Under the engine of a sprayer robot, a belt drives a generator. From behind, a hand could reach that belt through an opening in the frame. Close the opening. The guard must come off from below and behind, because the generator slides out that way.

Datum: the top of the flat steel tray under the opening, its rear edge, and the machine's centreline.
- sides: a fuel tank at 20 mm to the right of the centreline and a frame leg at 275 mm
- the fuel tank is 188 mm high, reaches 245 mm to the left of the centreline and starts 17 mm ahead of the tray's edge; another leg stands 275 mm to the left
- the tray's sides turn up into lips 22 mm high, their inner faces 271 mm from the centreline
- top: a rail's underside, 217 mm up
- two 6.6 mm holes in the tray, 70 and 225 mm to the right, 52 mm ahead of its edge
- the rearmost turning part is 103 mm ahead of the edge
- remaining gaps: 8 mm at most, to ISO 13857
- mud, and hosing down

150 are needed a year.

An angle of 2 mm sheet closes the opening from leg to leg, behind the fuel tank: an upright and two feet on the tray. It is laser-cut from S235 and bent once.

The upright is 536 mm wide and 214 high. That leaves 7 mm to each leg (3 to the tray's lips) and 3 under the rail, all narrower than the 8 mm allowed, yet loose enough to draw the guard out past a welded frame. It stands 11 mm ahead of the tray's edge, so its front face is 4 mm from the fuel tank and 90 mm from the nearest turning part.

An upright beside the tank alone would not keep a hand out. The fuel tank ends 29 mm below the rail, and through that gap the belt is about 140 mm away, where ISO 13857 asks 850 mm behind a slot of 20 to 30 mm. So the upright runs on behind the tank to the left leg.

The feet point forward, 61 mm deep, one on each side of the tank. The right one is 242 mm wide, lies over the tray's two holes and stays 6 mm off the tank; the left one is 18 mm wide and stays 5 mm off. Between them the upright ends 6 mm above the tray, which keeps the cut clear of the bend and lets water out. The left foot takes a third screw, for which the tray's designer is asked for a 6.6 mm hole, 259 mm to the left of the centreline and 52 mm ahead of the tray's edge. Once the guard stands in place, no hand reaches behind it to hold a nut. So the feet have three 8.7 mm holes for pressed-in M6 clinch nuts, and the screws go in from under the tray.

The part in CadQuery (millimetres):

```python
"""Generator guard. x runs to the right from the machine's centreline, y forward and z up from the tray's top; the tray's rear edge lies at y = -577."""

import cadquery as cq

TUBE = 40
DECK_Z = 440
LOW_Z = 140
LOW_TOP = LOW_Z + TUBE
TRAY_T = 3
TRAY_Z = LOW_TOP + TRAY_T
HOOD_T = 2
GENERATOR_GUARD_X, GENERATOR_GUARD_Y, GENERATOR_GUARD_BOLTS = (-268, 268), (-566, -505), [(-259, -525), (70, -525), (225, -525)]  # shuts its belt off from the rear
GENERATOR_GUARD_GAP, GENERATOR_GUARD_SLIT = (-250, 26), 6  # the fuel tank stands between its feet; the slit there clears the bend and lets water out

CLINCH_HOLE = 8.7

(left, right), (rear, front), (a, b) = GENERATOR_GUARD_X, GENERATOR_GUARD_Y, GENERATOR_GUARD_GAP
top = DECK_Z - TUBE - 3 - TRAY_Z
middle = (left + right) / 2

# the bent sheet, with an inside radius of its own thickness
guard = (
    cq.Workplane("YZ", origin=(left, 0, 0))
    .polyline([
        (rear, top), (rear, 0), (front, 0),
        (front, HOOD_T), (rear + HOOD_T, HOOD_T), (rear + HOOD_T, top),
    ])
    .close()
    .extrude(right - left)
    .edges("|X").edges(cq.selectors.NearestToPointSelector((middle, rear, 0)))
    .fillet(2 * HOOD_T)
    .edges("|X").edges(cq.selectors.NearestToPointSelector((middle, rear + HOOD_T, HOOD_T)))
    .fillet(HOOD_T)
)

slit = (
    cq.Workplane("XY", origin=(a, rear - 1, 0))
    .rect(b - a, front - rear + 2, centered=False)
    .extrude(GENERATOR_GUARD_SLIT)
)
bolt_holes = (
    cq.Workplane("XY")
    .pushPoints(GENERATOR_GUARD_BOLTS)
    .circle(CLINCH_HOLE / 2)
    .extrude(HOOD_T)
)

result = guard.cut(slit).cut(bolt_holes)
```
